A touchscreen controller, 120 mm wide, 90 mm high and 60 mm deep, has to hang beside a press tool where the operator can read it. Its back has two M4 threads, 10 mm deep and 40 mm apart on the level centreline; next to it stands an upright steel edge, the flush sides of two plates, together 74 mm deep and 110 mm high, square to the controller's back, in which no holes may be made, and the controller must clear that edge, tilt to suit the operator and come off by hand without tools. It weighs 0.45 kg and is pressed with up to 20 N; the same piece must serve on a left and a right edge, and twenty are needed a year.

No holes and no tools point to magnets. Two bought pot magnets, 43 mm across, 16 mm thick and rated at 180 N each, hold on bare steel at any tilt.

The bracket is an angle, laser-cut from 3 mm aluminium 5052 and bent once. One leg lies behind the controller. The other runs back 55 mm and carries the magnets, 53 mm from the controller's middle. With their thickness that makes 69 mm, so the case clears the steel by 9 mm.

The magnets sit 46 mm apart, one above the other, 30 mm behind the case. There they clear the outside of the bend by 1.5 mm.

Pressing the middle of the screen gives 20 x 69 = 1,400 Nmm. With full contact the magnets resist with 360 x 21.5 = 7,700 Nmm before they tip, so one may overhang the edge a little. The push also runs along the steel and could slide them: with the controller's weight it comes to 25 N at most, and at a friction of 0.2 they hold 360 x 0.2 = 72 N.

The bracket is 84 mm high, hidden behind the 90 mm case. Its holes are symmetrical about the centreline, so turned over it fits the other side.

CAD program (CadQuery, mm):

```python
"""Controller bracket."""

import cadquery as cq

CONTROL_SCREWS = ((-20, 0), (20, 0))
BRACKET_T, BRACKET_R, BRACKET_H, BRACKET_REACH, BRACKET_BACK, BRACKET_END = 3, 4, 84, 53, 55, 30
MAGNET_Y = 30
MAGNET_Z = 23
CLEARANCE = {4: 4.5, 5: 5.5, 6: 6.6, 8: 9, 10: 11, 12: 13.5}

bend = BRACKET_T + BRACKET_R
inner = BRACKET_REACH - BRACKET_T

bracket = (
    cq.Workplane("XY")
    .moveTo(-BRACKET_END, 0)
    .lineTo(BRACKET_REACH - bend, 0)
    .tangentArcPoint((BRACKET_REACH, bend), relative=False)
    .lineTo(BRACKET_REACH, BRACKET_BACK)
    .lineTo(inner, BRACKET_BACK)
    .lineTo(inner, bend)
    .tangentArcPoint((BRACKET_REACH - bend, BRACKET_T), relative=False)
    .lineTo(-BRACKET_END, BRACKET_T)
    .close()
    .extrude(BRACKET_H / 2, both=True)
)

controller_screws = (
    cq.Workplane("XZ")
    .pushPoints(CONTROL_SCREWS)
    .circle(CLEARANCE[4] / 2)
    .extrude(-BRACKET_T)
)
magnet_screws = (
    cq.Workplane("YZ", origin=(BRACKET_REACH, 0, 0))
    .pushPoints([(MAGNET_Y, s * MAGNET_Z) for s in (-1, 1)])
    .circle(CLEARANCE[6] / 2)
    .extrude(-BRACKET_T)
)

result = bracket.cut(controller_screws).cut(magnet_screws)
```
